When no electrode is connected, the BNC socket on top of a pH meter must be shut against water jets (IP65), and the closure must never part from the meter.

Datum: the socket's axis, on the case's top face; y toward the case's back, z up; mm.
- Socket: flange 13 across, 3.5 high; barrel 9.6 across, to z 13.7; two studs along x, 2 thick, 11 over their ends, centred at z 9.5.
- Case's back face at y 14.4, with a 2.6 hole at z −7 through a 2.5 wall.
- The neighbouring closure begins 11.2 to the −x side; the case ends 16.5 to the +x side.
- Wet fingers must open it and swing it about 150° out of the plug's way.
- 0 to 40 °C; 20,000 a year.

Seal, catch, hinge and tether can all be one piece if it is elastic, so I compression mould the cover in silicone. Its undercuts strip from the tool.

The bore is 12.4 mm across and stretches over the 13 mm flange; that is the seal. Two lugs inside reach 0.8 mm under the studs. Their long lower slope rides over the studs as the cover is pressed on.

The base is 20.8 mm wide and 8.4 mm high, and ends 10.8 mm from the axis on its neighbour's side. Above it a cap 17.3 mm across rises to 23.2 mm, which clears the barrel and gives wet fingers eight flutes to hold.

A strap 1.2 mm thick runs over the case's edge and down its back. It narrows from about 7 mm at the stud to about 5 mm at the bend, where it should fold. Its 3.2 mm stud is squeezed 19% in the 2.6 mm hole, which plugs it, and a 4.2 mm barb holds it behind the wall.

The stud must be pulled through from inside. A plain barb, 2 mm long and tapered to 1.8 mm, would enter the hole by only 0.7 mm before it jams, 1.8 mm short of the wall's inner face, with nothing to grip. So the barb runs out into a tail 2.2 mm thick and 12 mm long. The tail slips through the hole and stands about 10 mm out of the wall inside, where pliers pull it until the barb is through. Then it is cut off at the barb.

The part in build123d (millimetres):

```python
"""pH cover."""

from build123d import *

DEPTH = 35
WALL, DRAFT = 2.5, 1
SOCKET_Y, SOCKET_PITCH = 20.6, 22
SOCKET_X = (SOCKET_PITCH, 0, -SOCKET_PITCH)  # pH, temperature, charging
FLANGE_D = 13
FLANGE_H = 3.5
BARREL_D = 9.6
COVER_END, COVER_D, COVER_H, COVER_R, SEAM = 32, 20, 8.4, 8.5, 0.4
CAP_D, CAP_H, FLUTES = 17.3, 14.8, 8
COVER_GRIP = 0.3
COVER_ROOF = 1.6
HIGH_CATCH = 8.5
TETHER_W, TETHER_T, TETHER_R, TETHER_HIGH, TETHER_Y = 8, 1.2, 3.6, 6.4, DEPTH - SOCKET_Y  # a strap runs from each cover down the case's back
ANCHOR_D, ANCHOR_LOW = 2.6, 7  # the hole that the strap's barbed stud is pulled through and plugs, squeezed 19%
PULL_D, PULL_L = 2.2, 12  # the barb's tail, by which the stud is pulled through from inside; it is then cut off
TETHER_LOW, TETHER_LEAN = -ANCHOR_LOW - TETHER_W / 2, 5
UP = (Align.CENTER, Align.CENTER, Align.MIN)


def facing(y):
    """A sketch plane at depth y that looks to the front."""
    return Plane.XZ.offset(-y)


def backing(y):
    """A sketch plane at depth y that looks to the back."""
    return Plane(origin=(0, y, 0), x_dir=(-1, 0, 0), z_dir=(0, 1, 0))


def front(y, x=0, z=0):
    return facing(y).location * Pos(x, z)


def turned(profile):
    """A half section (r, z) turned about z."""
    with BuildPart() as part:
        with BuildSketch(Plane.XZ):
            Polygon(*profile, align=None)
        revolve(axis=Axis.Z)
    return part.part


def fluted_cap():
    with BuildPart() as cap:
        Cone(CAP_D / 2, CAP_D / 2 - 0.15, CAP_H, align=UP)
        fillet(cap.edges().sort_by(Axis.Z)[-1], 1.2)
        with PolarLocations(CAP_D / 2 + 3, FLUTES, 180 / FLUTES):
            add(turned([(0, 2), (2.9, 2), (3.3, 3.5), (3.5, CAP_H + 1), (0, CAP_H + 1)]), mode=Mode.SUBTRACT)
    return cap.part


def tether_profile():
    """A cover's strap as seen from behind: it narrows toward its bend."""
    with BuildPart() as profile:
        with BuildSketch(backing(0)) as view:
            with Locations((0, TETHER_LOW)):
                Trapezoid(TETHER_W, COVER_H - TETHER_LOW, 90 - TETHER_LEAN, align=(Align.CENTER, Align.MIN))
            fillet(view.vertices().group_by(Axis.Y)[0], 3)
        extrude(amount=DEPTH)
    return profile.part


def tether():
    """The strap on which a cover folds back, with its barbed stud."""
    shank, root, under = ANCHOR_D / 2 + 0.3, COVER_D / 2 - 1, TETHER_HIGH - TETHER_T
    with BuildPart() as strap:
        with BuildSketch(Plane.YZ):
            with BuildLine():
                FilletPolyline((root, TETHER_HIGH), (TETHER_Y + TETHER_T, TETHER_HIGH), (TETHER_Y + TETHER_T, TETHER_LOW), (TETHER_Y, TETHER_LOW), (TETHER_Y, under), (root, under),
                               radius=[0, TETHER_R, 0, 0, TETHER_R - TETHER_T, 0], close=True)
            make_face()
        extrude(amount=TETHER_W / 2, both=True)
        add(tether_profile(), mode=Mode.INTERSECT)
        with Locations(front(TETHER_Y, 0, -ANCHOR_LOW)):
            add(turned([(0, 0), (shank, 0), (shank, WALL), (shank + 0.5, WALL), (PULL_D / 2, WALL + 2), (PULL_D / 2, WALL + 2 + PULL_L), (0, WALL + 2 + PULL_L)]))
    return strap.part


def cover_bore(catch, depth):
    """It seals on a socket's flange; two lugs snap under the barrel's studs."""
    r, lug = FLANGE_D / 2 - COVER_GRIP, BARREL_D / 2 - 0.1
    with BuildPart() as bore:
        add(turned([(0, 0), (r + 0.5, 0), (r, 0.5), (r, depth), (0, depth)]))
        with BuildSketch(Plane.XZ):
            Polygon((r + 0.1, catch), (lug, catch - 0.2), (lug, catch - 0.8), (r + 0.1, FLANGE_H), align=None)
            mirror(about=Plane.YZ)
        extrude(amount=r, both=True, mode=Mode.SUBTRACT)
    return bore.part


x = SOCKET_X[0]
catch = HIGH_CATCH
capped = True

with BuildPart() as section:
    with BuildSketch(Pos(-x, 0)):
        RectangleRounded(2 * COVER_END, COVER_D, COVER_R)
    extrude(amount=COVER_H, taper=DRAFT)
    fillet(section.faces().sort_by(Axis.Z)[-1].edges(), 1)
    Box(SOCKET_PITCH - SEAM, 2 * COVER_D, 3 * COVER_H, mode=Mode.INTERSECT)
    if capped:
        add(Pos(0, 0, COVER_H) * fluted_cap())
    add(tether())
    add(cover_bore(catch, COVER_H + capped * CAP_H - COVER_ROOF), mode=Mode.SUBTRACT)

result = section.part
```
